Behind a plastic valve enclosure, 110 mm wide and 175 mm high, a backing piece must hold the enclosure and its valves to a 40 mm square post. It lies against the post's face and also closes the handlebar's clamp: two steel bars, 12 mm thick and 58 mm high, are welded to its back on either side of the post, centred 46 mm below its middle. From that middle, the enclosure's M4 screws lie 28 mm to each side and 74 mm up and down. Four valves have pairs of M4 screws side by side, 13 mm apart, centred at 39 mm to each side and 20 mm up, and at 16.5 mm to each side on the middle line. Every screw reaches 5 mm beyond the enclosure's back. Make 150 a year for indoor use.

The screws decide the thickness. They reach 5 mm past the enclosure, and some lie right in front of the post, so they must end inside the plate. A 6 mm plate gives each M4 about seven turns and keeps its tip 1 mm from the post.

S235 is laser-cut to the enclosure's own outline, 110 x 175 mm with R8 corners, so the thin plastic back is supported all over and no edge stands out near the operator's hands. Mild steel also takes the welds of the clamp bars.

All twelve holes are M4 and run straight through the plate. Behind the two lower enclosure screws, though, stand the clamp bars, whose lower ends lie only 1 mm below the middles of these holes. The valves are thus screwed to steel, with the plastic only clamped between. The threads are cut after welding, so that heat and spatter don't damage them. The two holes in front of the bars are also drilled only then, 3.3 mm wide and 10 mm deep from the front, on into the bars: the weld can't fill them, and the tap has room beyond the screw's 5 mm.

The part in build123d (millimetres):

```python
"""Box plate."""

from build123d import *

WORK_TUBE = 6
PILOT_TUBE = 4
SIDES = (1, -1)
BOX_W = 110
BOX_H = 175
BOX_PLATE_T = 6
BOX_R = 8
BOX_SCREWS = [(y, z) for z in (-74, 74) for y in (-28, 28)]
TILT_VALVE = (22, 96, 32, 13, [(0, -38, WORK_TUBE), (0, -22, WORK_TUBE), (0, -10, PILOT_TUBE), (0, 10, PILOT_TUBE), (0, 25, WORK_TUBE), (0, 39, WORK_TUBE)])
GRIP_VALVE = (*TILT_VALVE[:4], [*TILT_VALVE[4][:4], (0, 25, PILOT_TUBE), TILT_VALVE[4][5], (-6.5, -30, PILOT_TUBE)])
LOGIC_VALVE = (*TILT_VALVE[:4], [(0, y, PILOT_TUBE) for y in (-36, -20, 20, 36)])
BOX_VALVES = [((-39, 20), TILT_VALVE), ((39, 20), GRIP_VALVE), ((-16.5, 0), LOGIC_VALVE), ((16.5, 0), LOGIC_VALVE)]
UP = (Align.CENTER, Align.CENTER, Align.MIN)


def valve_screws(at, valve):
    return [(at[0] + s * valve[3] / 2, at[1]) for s in SIDES]


with BuildPart() as plate:
    Box(BOX_W, BOX_H, BOX_PLATE_T, align=UP)
    fillet(plate.edges().filter_by(Axis.Z), BOX_R)
    with Locations(*BOX_SCREWS, *[hole for valve in BOX_VALVES for hole in valve_screws(*valve)]):
        Hole(4 / 2)

result = plate.part
```
